The robot's base axis makes a whole turn before it stops. A dog on the turning side pushes a hinged flag over, and the flag lands on a rubber buffer. Design the post that carries flag and buffers.

Datum: centre of the flat seat on the base, y along the push. The flag is 65.3 mm wide and 30 thick. It turns on a Ø16 pin along x, 24 mm above the seat, and swings ±30°; a wave washer, 0.5 thick and 1.3 high when free, steadies it. Two buffers, Ø60 × 40 with M10 studs 18 long, must meet its flanks squarely 52 mm from the pin. The base has M12 threads at x ±27, y ±104, and a Ø20 pin at y 78 standing 15 mm proud. The dog pushes 26 kN along y, 81 mm up the flag, and sweeps everything over 98 mm. Coolant splashes here. 300 a year.

The flag leans 30° when it stops, so 26 kN along y presses on its flank with 26 / cos 30° = 30 kN. The buffer sits closer to the pin and takes 30 × 81 / 52 = 47 kN. That force needs solid metal behind it. I make two heavy horns whose faces lean with the flag, so each buffer is struck flat, and tie them with two cheeks that hold the pin.

Such a shape is wasteful to cut from a block, so it is sand-cast in ductile iron. It measures 90 × 234 × 74 mm, 24 mm below the dog's sweep. The cheeks are only 44 mm high and leave the flag free. Cast pads round the pin are milled to a 66 mm slot, which leaves 0.7 mm for the wave washer.

Four M12 hold the post down, with heads sunk 12 mm. The dowel takes the shear: 26,000 / 314 = 83 MPa. The pin is pressed into both cheeks.

Coolant needs a way out of the post. Horns, cheeks and base would close a well 44 mm deep, and the pin, 24 mm up, would stand in it and rust to the flag. So each cheek has a notch cast through its foot at y 35, 12 mm wide and 8 mm high; the 36 × 10 mm of cheek left above it is still more than the 28 × 12 mm at the pin.

The model, in build123d:

```python
"""Flag post."""

import math
from collections import namedtuple
from build123d import *

STOCK = 3
LEAD = 1
FIT = 0.02  # clearance of the dowel's hole, on its diameter
TIGHT = 0.03
PITCH = {4: 0.7, 5: 0.8, 6: 1, 8: 1.25, 10: 1.5, 12: 1.75, 16: 2}
CLEAR = {4: 4.5, 5: 5.5, 6: 6.6, 8: 9, 10: 11, 12: 13.5, 16: 17.5}
SPOT = {4: 8, 5: 10, 6: 11, 8: 15, 10: 18, 12: 20, 16: 26}
DOWELS = {6: 16, 8: 20, 20: 30}  # ISO 2338 by diameter: length
DRILL_POINT = 140
Reducer = namedtuple("Reducer", "carrier spigot flange circle low seat high back out ratio")
RED1 = Reducer(140, 163, 196, 181, 168, 190, 296, 152, 330, 45)
BUFFER_HIGH = 40
STUD = 18
BLOCK = (80, 60, 74)
BLOCK_SEAT = 62
SHEAR_DOWEL = 20
FLAG_Z = 214
FLAG_THICK = 30
FLAG_SWING = 30
FLAG_PIN = 16
POST, POST_WALL, POST_CHEEK, POST_HOLES, POST_DOWEL, POST_BUFFER = (90, 234, BLOCK[2]), 12, 44, (27, 104), 78, 52
DRAIN_Y, DRAIN_WIDE, DRAIN_HIGH = 35, 12, 8  # the notch through each cheek's foot, which lets coolant out
VIEWS = {"X": Plane.YZ, "Y": Plane.XZ, "Z": Plane.XY}
ORIGIN = Location()


def view(axis, level):
    """The sketch plane across an axis, at that coordinate."""
    return VIEWS[axis[-1]].offset(-level if axis[-1] == "Y" else level)


def point(axis, at, level):
    return view(axis, level).from_local_coords((*at, 0))


def sign(side):
    return -1 if side[0] == "-" else 1


def toward(side):
    return Vector(*(sign(side) * (side[-1] == axis) for axis in "XYZ"))


def corners(u, v, centre=(0, 0)):
    return [(centre[0] + a * u, centre[1] + b * v) for a, b in ((1, 1), (-1, 1), (-1, -1), (1, -1))]


def outline(*points):
    """A polygon; a third number rounds that corner."""
    with BuildSketch() as sketch:
        Polygon(*[p[:2] for p in points], align=None)
        for u, v, radius in (p for p in points if len(p) > 2 and p[2]):
            fillet(sketch.vertices().sort_by_distance((u, v, 0))[0], radius)
    return sketch.sketch


def box(u0, u1, v0, v1, radius=0):
    return outline((u0, v0, radius), (u1, v0, radius), (u1, v1, radius), (u0, v1, radius))


def square(size, centre=(0, 0), radius=0):
    u, v = size if isinstance(size, tuple) else (size, size)
    return box(centre[0] - u / 2, centre[0] + u / 2, centre[1] - v / 2, centre[1] + v / 2, radius)


def discs(radius, *centres, bore=0):
    with BuildSketch() as sketch:
        with Locations(*(centres or [(0, 0)])):
            Circle(radius)
            if bore:
                Circle(bore, mode=Mode.SUBTRACT)
    return sketch.sketch


def slab(axis, sketch, start, end, draft=0, edge=0):
    """A sketch extruded along an axis from one coordinate to another, with draft and a rounded far edge."""
    with BuildPart() as part:
        extrude(sketch, abs(end - start), dir=(0, 0, 1), taper=draft)
        if edge:
            fillet(part.faces().filter_by(Plane.XY).group_by(Axis.Z)[-1].edges(), edge)
    solid = part.part if (end > start) == (axis[-1] != "Y") else part.part.mirror(Plane.XY)
    return solid.moved(view(axis, start).location)


def drum(axis, *profile, centre=(0, 0)):
    """A profile of (radius, coordinate, corner radius) revolved about an axis."""
    flip = -1 if axis[-1] == "Y" else 1
    section = outline(*[(p[0], flip * p[1], *p[2:]) for p in profile])
    with BuildPart() as part:
        revolve(section.moved(Plane.XZ.location), Axis.Z)
    return part.part.moved(view(axis, 0).location * Pos(*centre))


Pocket = namedtuple("Pocket", "name side level top outline cutter frame", defaults=(20, ORIGIN))
Seat = namedtuple("Seat", "name side level at d depth cored above lead frame", defaults=(0, 0, LEAD, ORIGIN))
Holes = namedtuple("Holes", "name side level points d depth through tap thread spot above ream frame", defaults=(False, 0, 0, 0, 0, False, ORIGIN))


def bolted(name, side, level, points, size, depth, above=0, frame=ORIGIN):
    """Clearance holes right through; above: the depth of their counterbores."""
    return Holes(name, side, level, points, CLEAR[size], depth, True, spot=SPOT[size] if above else 0, above=above, frame=frame)


def tapped(name, side, level, points, size, thread, wall=0, frame=ORIGIN, spot=0, above=0):
    """Tapped holes: blind, or drilled through a wall."""
    core = round(size - PITCH[size] + 0.001, 1) if size != 12 else 10.2
    return Holes(name, side, level, points, core, wall or thread + math.ceil(2 * PITCH[size]), bool(wall), size, thread, spot, above, frame=frame)


def doweled(side, level, at, size=8, pressed=False, wall=0, frame=ORIGIN):
    """The reamed hole of a dowel, which is pressed into one piece and slides into the other; blind, or through a wall."""
    return Holes("dowel hole", side, level, [at], size - TIGHT if pressed else size + FIT, wall or DOWELS[size] / 2 + 2 * (not pressed), bool(wall), ream=True, frame=frame)


def removed(cut):
    """The solids that a feature takes away."""
    if isinstance(cut, Pocket):
        return [slab(cut.side, cut.outline, cut.level, cut.top).moved(cut.frame)]
    r = cut.d / 2
    if isinstance(cut, Seat):
        mouth = [(r, -cut.lead), (r + cut.lead + cut.above, cut.above)] if cut.lead else [(r, cut.above)]
        profile, points = [(0, -cut.depth), (r, -cut.depth), *mouth, (0, cut.above)], [cut.at]
    else:
        end, points = cut.depth + cut.through, cut.points
        profile = [(0, -end - (0 if cut.through else r / math.tan(math.radians(DRILL_POINT / 2)))), (r, -end)]
        if cut.tap and cut.thread < cut.depth:
            profile += [(r, -cut.thread), (cut.tap / 2, -cut.thread)]
        elif cut.tap:
            profile = [(0, -end), (cut.tap / 2, -end)]
        r, top = profile[-1][0], cut.above + (0 if cut.spot else 1)
        profile += [(r, 0), (cut.spot / 2, 0), (cut.spot / 2, top), (0, top)] if cut.spot else [(r, top), (0, top)]
    shape = drum("Z", *profile)
    return [shape.moved(cut.frame * facing(cut.side, p, cut.level)) for p in points]


def facing(side, at, level, turn=0):
    """A place on a face: z points out of it, x along the first axis of its sketch."""
    return Plane(point(side, at, level), VIEWS[side[-1]].x_dir, toward(side)).location * Rot(0, 0, turn)


def machine(cuts):
    """Takes the features off the part that is being built: faces and seats one by one, then the holes."""
    for cut in cuts:
        if not isinstance(cut, Holes):
            add(removed(cut), mode=Mode.SUBTRACT)
    if holes := [solid for cut in cuts if isinstance(cut, Holes) for solid in removed(cut)]:
        add(holes, mode=Mode.SUBTRACT)


PIVOT, HORN_FACE, POST_SLOT = FLAG_Z - RED1.seat, FLAG_THICK / 2 + BUFFER_HIGH, POST[0] - 2 * POST_WALL
HORNS = [Rot(0, 0, turn) * Pos(0, 0, PIVOT) * Rot(-FLAG_SWING, 0, 0) for turn in (0, 180)]  # z runs along the flag at each end of its swing
FLAG_POST_CUTS = [Pocket("slot", "+Z", 4, POST_CHEEK, square((POST_SLOT, 60), radius=11)),
                  bolted("screws", "+Z", BLOCK_SEAT, corners(*POST_HOLES), 12, BLOCK_SEAT, POST[2] - BLOCK_SEAT), doweled("-Z", 0, (0, POST_DOWEL), SHEAR_DOWEL),
                  Holes("pin hole", "+X", POST[0] / 2, [(0, PIVOT)], FLAG_PIN - TIGHT, POST[0], True, ream=True),
                  *(tapped("buffer stud", "-Y", HORN_FACE, [(0, POST_BUFFER)], 10, STUD + 2, frame=horn) for horn in HORNS)]


def between_horns(low, high):
    swing = math.radians(FLAG_SWING)
    half = lambda z: (HORN_FACE + (z - PIVOT) * math.sin(swing)) / math.cos(swing)
    return outline((half(low), low), (half(high), high), (-half(high), high), (-half(low), low))


def flag_post_casting(stock=0):
    """Two horns that carry the buffers, tied by two cheeks that carry the pin."""
    with BuildPart() as post:
        add(slab("Z", square(POST[:2], radius=6), -stock, POST[2], 0, 3))
        add(slab("X", between_horns(POST_CHEEK, POST[2] + 1), -POST[0], POST[0]), mode=Mode.SUBTRACT)
        add(slab("X", between_horns(-STOCK - 1, POST[2] + 1), -POST_SLOT / 2 - 2, POST_SLOT / 2 + 2), mode=Mode.SUBTRACT)
        add([slab("X", discs(17, (0, PIVOT)), s * (POST_SLOT / 2 + 3), s * (POST_SLOT / 2 - STOCK)) for s in (1, -1)])
        add(slab("X", square((DRAIN_WIDE, 2 * DRAIN_HIGH), (DRAIN_Y, 0), 5), -POST[0], POST[0]), mode=Mode.SUBTRACT)
    return post.part


casting = flag_post_casting()
cuts = FLAG_POST_CUTS

with BuildPart() as part:
    add(casting)
    machine(cuts)

result = part.part
```
